For a driverless stacker's body, 200 a year: the right of two upright walls, 366 apart, that hold the drive unit, battery and controls. y runs from the front face, z from the floor.

- Stands on the base plate at z 74; a mast tie lies on top at z 1,090, with 9 mm holes at y 218 and 256.
- Inner face: drive plate at z 321–341, from y 75. M6 fixings for the battery tray at y 84 and 250, z 497; for the control rack at y 264, z 775 and 1,015.
- Outer face: shelf at z 160–172, to y 198; a guide channel over y 200–280, full height. Two M8 screws to the pump's rubber mounts at y 87 and 143, z 425.
- Loads: 3.5 kN upward from the drive plate; guide rollers push 6.7 kN along y, in opposed pairs 137 apart.
- Room: a lift cylinder stands behind y 281 at z 996–1,085, and a yoke moves behind y 288; console controls need everything ahead of y 190 above z 900.

This wall is mostly a place to fix things, and direct stress is low: 3.5 kN over 205 × 15 mm is about 1 MPa. The guide rollers push in the wall's own plane, where it is stiffest. So plain S235 plate does, laser-cut flat.

The thickness comes from the top edge. The mast tie is screwed down into it with two M8 threads, 18 deep, and 15 mm leaves 3.5 mm of steel on each side of them. It also gives the M6 fixings for tray and rack a full thread, so nobody has to reach a nut behind the wall.

Below z 740 the wall runs from y 75 to 280, for the drive plate and battery tray. Above that the front edge slopes back to y 200 at z 880, clear of the console's controls. The rear edge at 280 stops 1 mm short of the lift cylinder and 8 mm ahead of the moving yoke. Two plain 9 mm holes take the screws for the pump's mounts.

The part in OpenSCAD (millimetres):

```openscad
// Right wall.

$fn = 96;

EPS = 0.01;
DOWN = [180, 0, 0];
RIGHT = [0, 90, 0];
SIDES = [-1, 1];
PITCH = 1.25;  // M8
CLEAR = 9;     // M8
SLAB_Z = 24;
SLAB_T = 50;
SLAB_TOP = SLAB_Z + SLAB_T;
WALL_T = 15;
WALL_Y = [75, 280];
SHELF_Z = 160;
SHELF_T = 12;
TIE_Z = 1090;
TIE_Y = 200;
WALL_SCREW_Y = [218, 256];
TRAY_SCREW_Y = [84, 250];
TRAY_SCREW_Z = 497;
RACK_SCREW_Y = 264;
RACK_SCREW_Z = [775, 1015];
PACK_Y = 115;
PACK_BLOCK = 70;
MOUNT_H = 20;
TANK_H = 180;
PACK_Z = SHELF_Z + SHELF_T + MOUNT_H + TANK_H + PACK_BLOCK / 2;
PACK_STEADIES = [for (s = SIDES) [PACK_Y + s * 28, PACK_Z + 18]];

front = WALL_Y[0];
back = WALL_Y[1];

function unit(v) = v / norm(v);
function xy(c) = [c[0], c[1]];

// Points of the arc that rounds corner p between its neighbours a and b.
function rounded(a, p, b, r, steps = 16) =
    let (
        u = unit(a - p),
        v = unit(b - p),
        half = acos(u * v) / 2,
        centre = p + unit(u + v) * r / sin(half),
        start = p + u * r / tan(half) - centre,
        from = atan2(start[1], start[0]),
        sweep = -sign(cross(u, v)) * (180 - 2 * half)
    )
    [for (i = [0 : steps])
        let (t = from + sweep * i / steps)
        centre + r * [cos(t), sin(t)]];

// A profile through the corners [u, v] or [u, v, radius].
module outline(corners) {
    n = len(corners);
    polygon([
        for (i = [0 : n - 1])
            let (c = corners[i])
            each len(c) == 3
                ? rounded(xy(corners[(i + n - 1) % n]), xy(c), xy(corners[(i + 1) % n]), c[2])
                : [c]
    ]);
}

// Holes drilled from the points along way.
module holes(points, way, d, depth) {
    for (p = points)
        translate(p)
            rotate(way)
                translate([0, 0, -EPS])
                    cylinder(d = d, h = depth + EPS);
}

// Blind threads, with the tap drill three pitches deeper.
module tapped(points, way, d, depth) {
    holes(points, way, d, depth);
    holes(points, way, round((d - PITCH) * 10) / 10, depth + 3 * PITCH);
}

difference() {
    rotate([90, 0, 90])
        linear_extrude(WALL_T)
            outline([
                [front, SLAB_TOP],
                [back, SLAB_TOP],
                [back, TIE_Z],
                [TIE_Y, TIE_Z],
                [TIE_Y, 880, 40],
                [front, 740, 20]
            ]);

    tapped([for (y = WALL_SCREW_Y) [WALL_T / 2, y, TIE_Z]], DOWN, 8, 18);
    holes([for (y = TRAY_SCREW_Y) [0, y, TRAY_SCREW_Z]], RIGHT, 6, WALL_T + EPS);
    holes([for (z = RACK_SCREW_Z) [0, RACK_SCREW_Y, z]], RIGHT, 6, WALL_T + EPS);
    holes([for (p = PACK_STEADIES) [0, p[0], p[1]]], RIGHT, CLEAR, WALL_T + EPS);
}
```
